- Carries a small mower's weight on the inside of its rubber track.
- The axle stands still. It has a 17 mm journal for a sealed 6203 bearing (17 x 40 x 12) at each end and is 21 mm thick between them. A circlip sits outside each inner ring.
- The cheeks that hold the axle are 115 mm apart inside.
- The track is 120 mm wide, and its running face lies 40 mm from the axle's centre.
- Two rows of guide horns stand on that face. Together they span 42 mm across the middle and are 18 mm high.
- Worst load: 1550 N on one roller; speed 3.6 km/h.
- Mud, sand and water.
- 1800 a year.

The horns decide the shape: the roller must bear on the track on both sides of them. So it is a double drum, 80 mm in diameter and 108 mm long, with a 48 mm gap in the middle. The horns have 3 mm on each side. The 40 mm waist leaves 2 mm at their tips.

I turn it in one piece from C45 bar, so both drums and both bearing seats share an axis. Each seat is 12 mm deep with an N7 press fit, because the outer ring turns with the roller. A 33 mm relief behind the shoulder keeps it off the inner ring. The 25 mm bore clears the axle by 2 mm all round.

On the level each bearing sees 775 N against a 9.6 kN rating; across a slope, side load comes on top. All four edges of the drums are broken by 2 mm where they meet the rubber. The inner ones, beside the horns, need it too: across a slope the track shifts by its 3 mm, and sharp edges there can cut into the horns' roots. Zinc plating protects the roller, with the seats masked.

The part in FreeCAD (millimetres):

```python
"""Roller."""

import FreeCAD as App
import Part
from FreeCAD import Vector

ROLLER_D, ROLLER_LONG, ROLLER_WAIST, ROLLER_GAP, ROLLER_BREAK = 80, 108, 40, 48, 2
BEARING_D = 40
BEARING_WIDE = 12
BEARING_PRESS = 0.02
WHEEL_BORE, WHEEL_RELIEF, WHEEL_RELIEF_DEEP = 25, 33, 1.5
LEAD_IN = 0.5


def turned(profile):
    """A body of revolution about z from its half section (radius, z)."""
    points = [Vector(r, 0, z) for r, z in profile]
    face = Part.Face(Part.makePolygon(points + points[:1]))
    return face.revolve(Vector(0, 0, 0), Vector(0, 0, 1), 360)


def both_ends(half):
    """A half section that is the same at both ends, from the points of its upper end."""
    return half + [(r, -z) for r, z in reversed(half)]


def bearing_seat(long):
    """One end of a wheel's bore, from the inside out: relief, shoulder, seat, lead-in."""
    end, floor, seat = long / 2, long / 2 - BEARING_WIDE, (BEARING_D - BEARING_PRESS) / 2
    return [(WHEEL_BORE / 2, floor - WHEEL_RELIEF_DEEP), (WHEEL_RELIEF / 2, floor - WHEEL_RELIEF_DEEP), (WHEEL_RELIEF / 2, floor),
            (seat, floor), (seat, end - LEAD_IN), (seat + LEAD_IN, end)]


end, rim = ROLLER_LONG / 2, ROLLER_D / 2
roller = turned(both_ends(bearing_seat(ROLLER_LONG) + [(rim - ROLLER_BREAK, end), (rim, end - ROLLER_BREAK), (rim, ROLLER_GAP / 2 + ROLLER_BREAK),
                                                       (rim - ROLLER_BREAK, ROLLER_GAP / 2), (ROLLER_WAIST / 2, ROLLER_GAP / 2)]))

result = roller
Part.show(result)
```
